Steel beams lie across low trestles while a robot welds them. The outer end of each trestle needs a piece that closes it and keeps the beam from sliding off. People pass close by.

Heights are from the floor:
- Trestle: an I-shape, 150 wide, from 10 to 455, the top being the surface that the beam lies on
- Its foot: top at 10
- Cleats on the beam reach out over this end, with their lower edges at 490, and mustn't touch it
- A beam pushed sideways can press with 2 kN just above the surface, at worst 30 mm up
- Spatter, knocks from slings

There are four trestles in a station, so 240 pieces a year.

There are only 35 mm between the trestle's top and the cleats. A plate that rises to 485 gives a stop 30 mm high and still clears the cleats by 5 mm.

It is 12 mm S235, laser cut and welded across the end of the I-shape, and it stands on the foot. At the trestle's top the plate is about 162 wide, so 2 kN acting 30 mm up gives 60,000 / (162 × 12² / 6) = 15 MPa. That leaves plenty for knocks.

The width is 170, which is 10 mm more than the trestle on each side. The I-shape is open between its flanges, so the ledge takes a fillet weld only at their edges. The rest of the weld runs down both sides of the web and along the flanges' inner faces. The two upper corners have a 50 mm radius, because shins and slings meet them, and the cut edges are broken by 0.3 mm. It is painted together with the trestle.

The model, in OpenSCAD:

```openscad
// Trestle front, lying flat: y is the height from the floor, and the face on z = 0 is welded to the trestle.

$fn = 360;

EDGE_BREAK = 0.3;

TRESTLE_W = 150;
TRESTLE_T = 10;
TRESTLE_FLANGE = 12;
TRESTLE_ENDS = [465, 535];
top = TRESTLE_ENDS[0];

half = TRESTLE_W / 2 + 10;
corner_r = 50;

module outline() {
    corner_y = top + 20 - corner_r;
    hull() {
        translate([-half, TRESTLE_T])
            square([2 * half, corner_y - TRESTLE_T]);
        for (x = [-1, 1] * (half - corner_r))
            translate([x, corner_y])
                circle(r = corner_r);
    }
}

// A convex plate on z = 0: its cut edges are chamfered on both faces.
module flat(thick) {
    hull() {
        linear_extrude(height = thick)
            offset(delta = -EDGE_BREAK)
                children();
        translate([0, 0, EDGE_BREAK])
            linear_extrude(height = thick - 2 * EDGE_BREAK)
                children();
    }
}

flat(TRESTLE_FLANGE)
    outline();
```
